Each side of a robot's upper arm is an open cast channel that is too soft in twist, and this part closes it. The channel's outline has round ends of 65 and 50 mm radius about two axes 240 mm apart, joined by bowed flanks of 520 mm radius behind and 450 mm in front. Its flat rim is 4 mm wide, with fourteen M4 threaded posts centred 10.5 mm inside the outline. On each axis a tie rod ends in a shoulder level with the rim and an M8 thread beyond it. A plastic cover comes over everything, its inner face about 2.5 to 2.8 mm inside the outline. A side load on the tool twists the whole arm with 33 N m, half of it in each side. The need is 240 a year.

A flat sheet is enough to turn the channel into a closed box. With half of 33 N m and an enclosed area of about 2,260 mm², the shear flow is 16,500 / (2 × 2,260) = 3.7 N/mm, or about 1 MPa in 4 mm of 6061-T6. The thickness is there for stiffness and for the tie rods, not for strength.

Laser cutting gives the bowed outline and all the holes in one step, with no tool to pay for.

The edge lies 3.6 inside the channel's outline. It still covers the rim's inner edge, and stays about 1 mm clear of the cover. It doesn't locate that cover: the cover's two M4 screws into the tie rods' ends do, with 0.25 mm of play in their 4.5 holes. Fourteen 4.5 holes match the posts. Two 8.2 holes let the M8 ends through but not the rods' shoulders, so a nut clamps the plate there and fixes the distance between the arm's two sides.

The part in CadQuery (millimetres):

```python
"""Arm plate, as it lies on the left side of the arm. Its edge stays clear of the cover.

The origin is on the axis of the 65 end, midway between the arm's two sides; z runs to the axis of the 50 end, and the rim is at y = 104.
"""

import math
import cadquery as cq

X = cq.Vector(1, 0, 0)
Y = cq.Vector(0, 1, 0)
UPPER_ARM = 240
CLEAR = {1.6: 1.8, 2: 2.4, 3: 3.4, 4: 4.5, 5: 5.5, 6: 6.6, 8: 9}
ARM_R2, ARM_R3, ARM_BACK_R, ARM_FRONT_R = 65, 50, 520, 450
ARM_RIM_Y = 104
ARM_PLATE_T = 4
ARM_PLATE_INSET = 3.6
POST_INSET = 10.5
POST_PLACES = ((0, 0.2, 0.68, 1), (0.25, 0.5, 0.75), (0, 0.3, 0.8, 1), (0.25, 0.5, 0.75))  # along the four arcs of the outline


def arm_arcs(inset):
    """The bowed outline of the upper arm as four tangent arcs (start, middle, end), in x and z."""
    def centre(a, b):
        z = (a * a - b * b + UPPER_ARM ** 2) / (2 * UPPER_ARM)
        return cq.Vector(math.sqrt(a * a - z * z), z, 0)

    low, high, r2, r3 = cq.Vector(0, 0, 0), cq.Vector(0, UPPER_ARM, 0), ARM_R2 - inset, ARM_R3 - inset
    back, front = centre(ARM_BACK_R - ARM_R2, ARM_BACK_R - ARM_R3), centre(ARM_FRONT_R + ARM_R2, ARM_FRONT_R + ARM_R3)
    a, b = low + (low - back).normalized() * r2, low + (front - low).normalized() * r2
    c, d = high + (front - high).normalized() * r3, high + (high - back).normalized() * r3
    return [(a, low - Y * r2, b), (b, front - X * (ARM_FRONT_R + inset), c),
            (c, high + Y * r3, d), (d, back - X * (ARM_BACK_R - inset), a)]


def arm_outline(inset, y):
    arcs = arm_arcs(inset)
    start = arcs[0][0]
    outline = cq.Workplane("XZ", origin=(0, y, 0)).moveTo(start.x, start.y)
    for _, middle, end in arcs:
        outline = outline.threePointArc((middle.x, middle.y), (end.x, end.y))
    return outline.close()


POSTS = [cq.Edge.makeThreePointArc(*arc).positionAt(place).toTuple()[:2]
         for arc, places in zip(arm_arcs(POST_INSET), POST_PLACES) for place in places]

# the XZ workplane faces -y, so the plate and its holes go the negative way
result = (
    arm_outline(ARM_PLATE_INSET, ARM_RIM_Y)
    .extrude(-ARM_PLATE_T)
    .pushPoints(POSTS)
    .circle(CLEAR[4] / 2)
    .cutBlind(-ARM_PLATE_T)
    .pushPoints([(0, 0), (0, UPPER_ARM)])
    .circle(8.2 / 2)
    .cutBlind(-ARM_PLATE_T)
)
```
